Please design the small part that meters lotion into a mist sprayer and carries its dip tube. The air stream above draws the liquid up with very little suction, of the order of 1 kPa, and we want roughly 8 ml a minute of a water-based lotion.

Datum: the lower end face of the sprayer's brass stem. There is a 3 mm hole in it, 5 mm deep, which goes on as a 1.5 mm riser and meets the air stream 13 mm above the datum. The hole's centre is 3.1 mm from the stem's axis, and a nut with a 10.9 mm bore must pass over the stem with your part in place. Below hangs a soft polyethylene tube, 2 mm bore, 3 mm outside and 85 mm long, pushed on by hand at assembly and never clipped. The part stays wet for months. 20,000 a year.

Eight millilitres a minute through a 0.5 mm hole is 0.133 cm³/s over 0.196 mm², or 0.68 m/s. Water needs only a few tenths of a kilopascal for that, about 0.5 with the friction in the hole, so 0.5 mm is my metering size, to be confirmed by test.

The lift comes on top. From the tube's lower end to the air stream it is 85 + 1 + 13 = 99 mm, or 0.97 kPa. So 1 kPa gives 8 ml a minute only while the lotion stands within about 50 mm of the air stream, and the flow fades to almost nothing as the bottle empties. A wider hole doesn't cure that: the air stream must give about 1.5 kPa at the riser, which has to be measured before the part is made.

A 0.5 mm drill shouldn't go deep, so only the top 2 mm have that bore; the other 8 mm are drilled 1 mm from below. The part is 10 mm long and was meant as turned brass, unplated. That is wrong for months in wet lotion: free-cutting brass can lose zinc there, and it holds about 3% lead, which doesn't belong in a mist for the skin. It must be turned from stainless steel 316L instead, to the same sizes. That alone doesn't keep the lead out: above the part the lotion climbs through the riser in the brass stem. So the stem must change too, to a lead-free brass that resists the loss of zinc, such as CW724R.

The shank is 3.03 mm across and 4 mm long, pressed into the 3 mm hole with a chamfer to start it. A 4 mm collar, 1 mm thick, stops it. The collar reaches 3.1 + 2 = 5.1 mm from the stem's axis, inside the nut's 5.45 mm.

Below the collar a 5 mm spigot takes the dip tube. Its end is 1.9 mm, to enter the 2 mm bore easily, and its crest of 2.25 mm stretches the tube by 12 percent, enough to hold it without a clip.

The model, in CadQuery:

```python
"""Liquid jet. Pressed in the head from below; its barb stretches the dip tube by 12%"""

import cadquery as cq

SHANK_L = 4
FEED_SHANK = 3.03
FEED_COLLAR = 4
SPIGOT_L = 6
FEED_BORE = 1
METER_D = 0.5
METER_L = 2
DIP_BORE = 2


def turned(*corners):
    """A round body about z through corners (diameter, z)."""
    points = [(0, corners[0][1]), *[(d / 2, z) for d, z in corners], (0, corners[-1][1])]
    return cq.Workplane("XZ").polyline(points).close().revolve(360, (0, 0, 0), (0, 1, 0))


jet = (
    turned((DIP_BORE - 0.1, -SPIGOT_L), (DIP_BORE + 0.25, 2.5 - SPIGOT_L), (DIP_BORE + 0.1, 3 - SPIGOT_L), (DIP_BORE + 0.1, -1), (FEED_COLLAR, -1), (FEED_COLLAR, 0),
           (FEED_SHANK, 0), (FEED_SHANK, SHANK_L - 0.5), (FEED_SHANK - 0.3, SHANK_L))
    .faces("<Z").workplane(origin=(0, 0, 0))
    .cboreHole(METER_D, FEED_BORE, SPIGOT_L + SHANK_L - METER_L)
)

result = jet
```
